In a lever nail clipper, an upright post ties the two jaws to the lever above them. Heights are from the lower jaw's underside.

1. Both jaws have 3.3 mm holes. Their outer faces are 4.6 mm apart when nearly shut and 5.4 mm when open.
2. The post must hold the lower jaw up from beneath and turn freely through 360 degrees in both jaws, by hand.
3. The lever turns on a 1.44 mm cross pin at height 7.2 mm. Its fork has a slot 3.6 mm wide, closed 3.2 mm above the pin's axis.
4. Below the jaw the holder's floor lies 1.9 mm down in front of the axis. From 1 mm in front it rises, to meet the jaw 4 mm behind.
5. Tension reaches 232 N.
6. The cross hole must be easy to line up with the fork at assembly.
7. It gets wet with soap and water. 300,000 are needed each year.

Since the post only has to pull and turn, a headed pin does everything, and cold heading from stainless 304 wire wastes almost nothing. The 3 mm shank leaves 0.3 mm of play in the jaws' holes, so it turns while they tilt.

The head is 5 mm across, wide enough to bear round the 3.3 mm hole. It is domed, 0.9 mm high at the middle and 0.4 mm at the rim, to clear the rising floor. A 0.2 mm radius eases the corner under it.

Two flats, 2.2 mm apart, run down 3.2 mm from the top. They show which way the cross hole points and give the drill a square start. The hole is 1.6 mm, free on the pin, with 0.9 mm of metal above it.

The weakest section is beside that hole: 232 N over 2.4 mm² is about 95 MPa, which 304 wire carries.

The model, in FreeCAD:

```python
"""Post."""

import math

import FreeCAD as App
import Part
from FreeCAD import Vector

LEAF_TOP = 25.5
GAP = 0.2
LIP_H = 2.2
POST_D = 3
POST_OVER = 1.7
FLATS_W, FLATS_L = 2.2, 3.2  # they line the cross hole up with the lever's
HEAD_D, HEAD_H, HEAD_RIM = 5, 0.9, 0.4
PIN_D = 1.5
PIN_PLAY = 0.1
NOSE_L = 2.6
UPPER_EDGE_Z = LEAF_TOP - LIP_H
LOWER_EDGE_Z = UPPER_EDGE_Z - GAP
LEAF_BOTTOM = LOWER_EDGE_Z - LIP_H
PIN_Z = LEAF_TOP + NOSE_L
POST_L = PIN_Z + POST_OVER - LEAF_BOTTOM


def line(start, end):
    """Straight edge between two points."""
    return Part.LineSegment(start, end).toShape()


def arc(start, end, centre):
    """The shorter arc around centre from start to end."""
    radius = (start - centre).Length
    outward = (start + end) * 0.5 - centre
    middle = centre + outward * (radius / outward.Length)
    return Part.Arc(start, middle, end).toShape()


def post_section():
    """Half section of the post; z = 0 is the face of its head."""
    r, head_r = POST_D / 2, HEAD_D / 2
    neck_round, top_round, rim_round = 0.2, 0.4, 0.3

    # The head's dome is a sphere; the rim's rounding touches it from inside.
    dome_h = HEAD_H - HEAD_RIM
    dome_r = (head_r**2 + dome_h**2) / (2 * dome_h)
    dome_z = dome_r - HEAD_H
    rim_x = head_r - rim_round
    rim_z = dome_z - math.sqrt((dome_r - rim_round) ** 2 - rim_x**2)
    k = dome_r / (dome_r - rim_round)
    dome_edge = Vector(rim_x * k, 0, dome_z + (rim_z - dome_z) * k)

    top = Vector(0, 0, POST_L)
    top_edge = Vector(r - top_round, 0, POST_L)
    shank_top = Vector(r, 0, POST_L - top_round)
    shank_bottom = Vector(r, 0, neck_round)
    neck_edge = Vector(r + neck_round, 0, 0)
    head_edge = Vector(head_r, 0, 0)
    rim_edge = Vector(head_r, 0, rim_z)
    bottom = Vector(0, 0, -HEAD_H)

    return Part.Face(
        Part.Wire(
            [
                line(top, top_edge),
                arc(top_edge, shank_top, Vector(r - top_round, 0, POST_L - top_round)),
                line(shank_top, shank_bottom),
                arc(shank_bottom, neck_edge, Vector(r + neck_round, 0, neck_round)),
                line(neck_edge, head_edge),
                line(head_edge, rim_edge),
                arc(rim_edge, dome_edge, Vector(rim_x, 0, rim_z)),
                arc(dome_edge, bottom, Vector(0, 0, dome_z)),
                line(bottom, top),
            ]
        )
    )


flats = Part.makeCompound(
    [
        Part.makeBox(
            POST_D,
            POST_D,
            FLATS_L,
            Vector(
                -POST_D / 2,
                side * (FLATS_W + POST_D) / 2 - POST_D / 2,
                POST_L - FLATS_L,
            ),
        )
        for side in (-1, 1)
    ]
)
cross_hole = Part.makeCylinder(
    (PIN_D + PIN_PLAY) / 2,
    2 * POST_D,
    Vector(0, -POST_D, PIN_Z - LEAF_BOTTOM),
    Vector(0, 1, 0),
)

post = post_section().revolve(Vector(0, 0, 0), Vector(0, 0, 1), 360)
result = post.cut(flats).cut(cross_hole)
Part.show(result)
```
